- Job: carry a 24.5 kg electric motor on a machine bed.
- Motor body: a stainless tube 142 mm outside and 222 mm long, its axis level and 88.9 mm above the bed.
- Bed: four bolts through openings 8.7 mm wide, 123.8 mm apart across the axis and 76.2 mm along it.
- Keep clear: two 6 mm rods run along the tube, 53.7 mm to each side of the axis and 35 mm above the bed.
- Load: 400 N in any direction at the shaft, at axis height and 95 mm ahead of the front bolts.
- Hosed daily with acid and caustic; no paint.
- 3,000 a year.

Pulled upward, the shaft puts 400 × 171 / 76.2 = 898 N on the front pair of bolts, or 449 N each. A foot's bolt stands about 22 mm outside its leg, which gives 9.9 N·m on half the base's 97 mm length. In 3 mm sheet that is about 136 MPa. In 2 mm it would be 306 MPa, above the 205 MPa yield of 304.

One pressed sheet of 304 makes saddle, legs and feet. The saddle follows the 142 mm tube, so it can be welded along both sides. The legs lean inward by 9° and stay well inside the rods. Inside bend radii are 4 mm, over one thickness, and the slots start about 3 mm beyond the bends.

The middle 52 mm of each foot is raised by 1.5 mm. So the base bears on the bed only near its four bolts, and rocks less on an uneven bed. The slots are 31 mm long across the axis.

CAD program (build123d, mm):

```python
"""Base."""

from math import hypot, radians, tan
from build123d import *

AXIS_H = 88.9
FOOT_ACROSS = 123.8
FOOT_ALONG = 76.2
FOOT_SLOT = (31, 8.7)
FRAME_D = 142
BASE_T, BASE_W, BASE_L, BASE_CORNER, BASE_BEND = 3, 165, 97, 12, 4
LEG_Y, LEG_LEAN, RELIEF_H, RELIEF_L, RELIEF_RAMP = 40, 9, 1.5, 52, 4


def base_form(skin):
    """What lies under the base's lower face (skin 0) or its upper face (skin BASE_T)."""
    lean, wide = tan(radians(LEG_LEAN)), BASE_W / 2 + 15
    leg = LEG_Y - (BASE_T - skin) * hypot(1, lean)
    stations = [(BASE_L / 2 + 15, 0), (RELIEF_L / 2 + RELIEF_RAMP, 0), (RELIEF_L / 2, RELIEF_H)]
    with BuildPart() as form:
        for x, lift in stations + [(-x, lift) for x, lift in reversed(stations)]:
            with BuildSketch(Plane.YZ.offset(x)) as section:
                half = [(wide, -15), (wide, lift + skin), (leg - (lift + skin) * lean, lift + skin), (leg - 40 * lean, 40)]
                Polygon(*half, *[(-y, z) for y, z in reversed(half)], align=None)
                with Locations((0, AXIS_H)):
                    Circle(FRAME_D / 2 + BASE_T - skin, mode=Mode.SUBTRACT)  # the saddle
                bends = section.vertices().filter_by(lambda v: 10 < abs(v.X) < wide - 1).group_by(Axis.Y)
                fillet(bends[0], BASE_BEND + BASE_T - skin)
                fillet(bends[-1], BASE_BEND + skin)
        loft(ruled=True)
    return form.part


with BuildPart() as base:
    add(base_form(BASE_T))
    add(base_form(0), mode=Mode.SUBTRACT)
    with BuildSketch():
        RectangleRounded(BASE_L, BASE_W, BASE_CORNER)
        with GridLocations(FOOT_ALONG, FOOT_ACROSS, 2, 2):
            SlotOverall(*FOOT_SLOT, rotation=90, mode=Mode.SUBTRACT)
    extrude(amount=AXIS_H, both=True, mode=Mode.INTERSECT)

result = base.part
```
